Six of these hold the plastic skirt of a robot to its round steel base, so 600 are needed a year. One M6 screw comes up through the 4 mm base plate; take its axis and the plate's top as datum. The plate ends 29 mm further out. The skirt's curved inner face stands 54 mm out from the datum, where an M5 screw enters from outside, nearly level, 25 mm above the plate. Each carries a sixth of the 4 kg skirt and the knocks that reach it. The skirt comes off often for service, while this part stays on the base, so both threads must last.

The job is a bracket that bridges 54 mm from a vertical screw to a nearly level one and ends in a curved face. Printed ABS gives that curve without a tool.

It is 30 mm wide and 40 mm high and prints on its foot without supports. Foot, outer face and two side gussets are each 3 mm thick. The gussets carry the face where it hangs out beyond the plate's edge. Their top slopes down towards the M6 screw.

Threads cut in ABS would wear with repeated service, so both screws get brass inserts. The M6 insert sits in a boss of 16 mm diameter and 14 mm height, with a 7 mm hole. Behind the face a 12 mm wide rib gives the M5 insert's 6 mm hole enough depth. The face follows the skirt with 0.1 mm to spare, so the screw pulls the skirt onto a matching surface.

The model, in FreeCAD:

```python
"""Skirt lug. Stays on the chassis plate; the skirt is screwed to it from outside. Drawn for the front, with its own screw at the origin."""

import math
import FreeCAD as App
import Part
from FreeCAD import Vector

INSERTS = {4: (5, 8), 5: (6, 8), 6: (7, 12)}  # hole and length of heat-set inserts
GLUE = 0.1
FIGURE = [
    (0, 274, 274, 274, 2, 2), (25, 294, 294, 294, 2, 2), (60, 309, 309, 309, 2, 2), (125, 314, 314, 314, 2, 2),  # hem
    (220, 303, 304, 302, 2, 2), (320, 281, 287, 275, 2, 2), (420, 249, 262, 236, 2, 2), (520, 206, 226, 187, 2, 2),  # bell
    (620, 157, 180, 134, 2, 2), (700, 117, 137, 96, 2, 2), (755, 95, 108, 77, 2, 2), (800, 89, 93, 71, 2, 2),  # hips and waist
    (855, 96, 87, 72, 2.1, 2.1), (920, 111, 87, 77, 2.2, 2.2), (980, 131, 101, 82, 2.3, 2.3), (1035, 151, 116, 86, 2.4, 2.4),  # bust
    (1090, 167, 107, 88, 2.3, 2.5), (1135, 167, 88, 86, 2.2, 2.6), (1168, 149, 67, 79, 2.1, 2.6), (1186, 124, 56, 70, 2, 2.5),  # shoulders
    (1200, 84, 48, 57, 2, 2.2), (1218, 52, 43, 45, 2, 2), (1245, 42, 42, 42, 2, 2), (1300, 42, 42, 42, 2, 2),  # collar and neck
]
DRAFT, DRAFT_FADE = 3, 50  # of the half shells at their seam, and the depth over which it runs into the skin
WALL = 3
OVERRUN = 24  # a skin runs this far past its trim line
LUG_R = 256
LUG_W = 30
LUG_H = 40
LUG_FOOT = 14
LUG_T = 3
LUG_BOSS = 9
HEM_SCREW_Z = 99
LUG_RIB = 12
CHASSIS_T = 4
CHASSIS_Z = 70
CHASSIS_TOP = CHASSIS_Z + CHASSIS_T


def flow(rows):
    """The row at any distance along a list of rows, on curves that never overshoot the given ones, and the distance of any height."""
    steps = [math.hypot(b[0] - a[0], max(abs(v - u) for u, v in zip(a[1:4], b[1:4]))) for a, b in zip(rows, rows[1:])]
    starts = [sum(steps[:k]) for k in range(len(rows))]
    rates = [[(v - u) / h for u, v in zip(a, b)] for a, b, h in zip(rows, rows[1:], steps)]
    slopes = [rates[0], *([2 * p * q / (p + q) if p * q > 0 else 0 for p, q in zip(a, b)] for a, b in zip(rates, rates[1:])), rates[-1]]

    def row_at(s):
        k = min(max(sum(start <= s for start in starts) - 1, 0), len(steps) - 1)
        t, h = (s - starts[k]) / steps[k], steps[k]
        return [(1 + 2 * t) * (1 - t) ** 2 * a + t * (1 - t) ** 2 * h * p + t * t * (3 - 2 * t) * b + t * t * (t - 1) * h * q
                for a, b, p, q in zip(rows[k], rows[k + 1], slopes[k], slopes[k + 1])]

    def distance(z):
        return sum(row_at(s)[0] <= z for s in range(int(starts[-1])))
    return row_at, distance


def skin_point(row, turn, side):
    """A point of a row's outline. side: -1 for the front shell's skin, 1 for the back shell's, 0 for both."""
    z, half_width, front, back, full_front, full_back = row
    c, s = math.cos(turn), math.sin(turn)
    depth, n = (front, full_front) if (side or s) < 0 else (back, full_back)
    r = (abs(c) ** n + abs(s) ** n) ** (-1 / n)
    y = depth * r * s
    lean = math.tan(math.radians(DRAFT)) * (side * y if side else abs(y)) * math.exp(-(y / DRAFT_FADE) ** 2)
    return Vector((half_width - lean) * r * c, y, z)


def wall_point(row_at, s, turn, side, wall):
    """The point that lies one wall's thickness under the skin."""
    across = skin_point(row_at(s), turn + 0.01, side) - skin_point(row_at(s), turn - 0.01, side)
    up = skin_point(row_at(s + 4), turn, side) - skin_point(row_at(s - 4), turn, side)
    return skin_point(row_at(s), turn, side) - across.cross(up).normalize() * wall


def skin(rows, z0, z1, wall=0.0, side=0, step=14, around=32):
    """A smooth solid through the rows, from under z0 to over z1. With wall: the room inside."""
    row_at, distance = flow(rows)
    start, end = distance(z0 - OVERRUN), distance(z1 + OVERRUN)
    count, sections = round((end - start) / step), []
    for i in range(count + 1):
        turns = [2 * math.pi * k / around - (side or -1) * math.pi / 2 for k in range(around)]
        points = [wall_point(row_at, start + (end - start) * i / count, turn, side, wall) for turn in turns]
        if i in (0, count):
            level = sum(q.z for q in points) / around
            points = [Vector(p.x, p.y, level) for p in points]
        curve = Part.BSplineCurve()
        curve.interpolate(Points=points, PeriodicFlag=True, Parameters=[float(k) for k in range(around + 1)])
        sections.append(Part.Wire([curve.toShape()]))
    return Part.makeLoft(sections, True, False, False, 8)


def skin_seat(z, angle):
    """The point on the figure's skin under a screw, and the direction out of the skin; angle: 90 is the back, 270 the front."""
    row_at, distance = flow(FIGURE)
    outside, inside = (wall_point(row_at, distance(z), math.radians(angle), 1 if angle < 180 else -1, depth) for depth in (0, WALL))
    return outside, outside - inside


def hem_seat():
    """The seat of a skirt's screw, in the frame of its lug."""
    point, outward = skin_seat(HEM_SCREW_Z, 270)
    return point + Vector(0, LUG_R, -CHASSIS_TOP), outward


outer, inner = (skin(FIGURE, CHASSIS_TOP, CHASSIS_TOP + LUG_H, WALL + GLUE + depth, -1, step=20).translated(Vector(0, LUG_R, -CHASSIS_TOP)) for depth in (0, LUG_T))

pocket_w = LUG_W - 2 * LUG_T
pocket = Part.makeBox(pocket_w, 2 * LUG_H, LUG_H, Vector(-pocket_w / 2, LUG_BOSS - 2 * LUG_H, LUG_T))
pocket = pocket.common(inner)
pocket = pocket.cut(Part.makeBox(LUG_RIB, LUG_H, 2 * LUG_H, Vector(-LUG_RIB / 2, -2 * LUG_H, 0)))

profile = [(LUG_BOSS, 0), (LUG_BOSS, LUG_T), (-LUG_H, LUG_H), (-2 * LUG_H, LUG_H), (-2 * LUG_H, 0), (LUG_BOSS, 0)]
lug = Part.Face(Part.makePolygon([Vector(-LUG_W / 2, y, z) for y, z in profile])).extrude(Vector(LUG_W, 0, 0))
lug = lug.common(outer)
lug = lug.cut(pocket)  # leaves a foot, a face with a rib behind it, and two gussets
lug = lug.fuse(Part.makeCylinder(LUG_BOSS - 1, LUG_FOOT)).removeSplitter()
lug = lug.cut(Part.makeCylinder(INSERTS[6][0] / 2, LUG_FOOT))
seat, outward = hem_seat()
lug = lug.cut(Part.makeCylinder(INSERTS[5][0] / 2, WALL + INSERTS[5][1] + 2, seat, outward * -1))

result = lug.removeSplitter()
Part.show(result)
```
